- Job: let a hand turn the drive nut of a small valve, with up to 2 N m.
- Datum: the nut's upper end, heights upward.
- Nut: 19.95 mm outside, 15 mm bore. A flat 6 mm high lies 9.6 mm from the axis, centred at -5.35 mm.
- Below: a fixed block, 50.8 mm across, with its top at -13 mm. A boss on it is 35 mm across and ends at -11 mm. A retaining ring on the nut is 23.6 mm across and ends at -9.75 mm.
- Centre: a 14.5 mm disc with a screw head rises through the nut. The head's top is at -6.2 mm when shut and +11.9 mm when open, and must show the user which it is.
- The knob may not be wider than about 55 mm.
- Indoor air, up to 60 °C, bare or gloved hands.
- Yearly need: 500.

At 50.8 mm, the block's own width, 2 N m takes 2,000/25.4 = 79 N at the rim. That is a firm grip, so the rim has 128 grooves, 0.3 mm deep. The top edge is chamfered by 1.3 mm for the palm.

The knob is 12.7 mm high. Its top lies 1 mm above the nut, so the screw head is well sunk when shut and stands 11 mm proud when open. That last millimetre is a lip with a 16 mm hole. It rests on the nut's end, which sets the height, and clears the rising disc by 0.75 mm.

A hollow underneath, 36 mm across and 2.4 mm deep, makes room for boss and retaining ring. The underside runs 1.3 mm above the block.

A radial M6 hole at mid-height meets the nut's flat. Its set screw presses square on the flat, so friction holds the 2 N m. Tightened to 1.5 N m, the screw presses with about 1,500/(0.2 x 6) = 1,250 N. At a friction of 0.15, its tip and the bore's far wall then hold 0.15 x 1,250 x (9.6 + 10) = 3,675 N mm, or 3.7 N m. The screw gets thread lock and no more than 1.5 N m, as the nut's wall is only 2.1 mm thick there. The knob is turned from 6061 bar and anodised black, with the bore masked.

The model, in CadQuery:

```python
"""Knob. The nut's upper end, the brief's datum, is at z = 78; heights run upward."""

import cadquery as cq

EDGE, BREAK = 0.5, 0.3  # chamfers
ACT_D = 50.8
ACT_H = 79
KNOB_H = 12.7
KNOB_HOLE = 16
KNOB_LIP = 1
KNOB_EDGE = 1.3
KNURLS = 128
KNURL_DEPTH = 0.3
KNOB_Z = ACT_H - KNOB_H
SET_SCREW = 6
SET_Z = ACT_H - KNOB_H / 2
HOLLOW_D = 36
HOLLOW_Z = 68.7
NUT_D = 20
NUT_TOP = ACT_H - KNOB_LIP

KNOB_SECTION = [
    (HOLLOW_D / 2, KNOB_Z),
    (ACT_D / 2 - EDGE, KNOB_Z),
    (ACT_D / 2, KNOB_Z + EDGE),
    (ACT_D / 2, ACT_H - KNOB_EDGE),
    (ACT_D / 2 - KNOB_EDGE, ACT_H),
    (KNOB_HOLE / 2, ACT_H),
    (KNOB_HOLE / 2, NUT_TOP),
    (NUT_D / 2, NUT_TOP),
    (NUT_D / 2, HOLLOW_Z + BREAK),
    (NUT_D / 2 + BREAK, HOLLOW_Z),
    (HOLLOW_D / 2, HOLLOW_Z),
]

knob = cq.Workplane("XZ").polyline(KNOB_SECTION).close().revolve(360, (0, 0, 0), (0, 1, 0))

knurls = (
    cq.Workplane("XY", origin=(0, 0, KNOB_Z))
    .polarArray(ACT_D / 2, 180 / KNURLS, 360, KNURLS)
    .polygon(4, 2 * KNURL_DEPTH)
    .extrude(KNOB_H)
)
set_screw = cq.Workplane("YZ").center(0, SET_Z).circle(SET_SCREW / 2).extrude(ACT_D)

result = knob.cut(knurls).cut(set_screw)
```
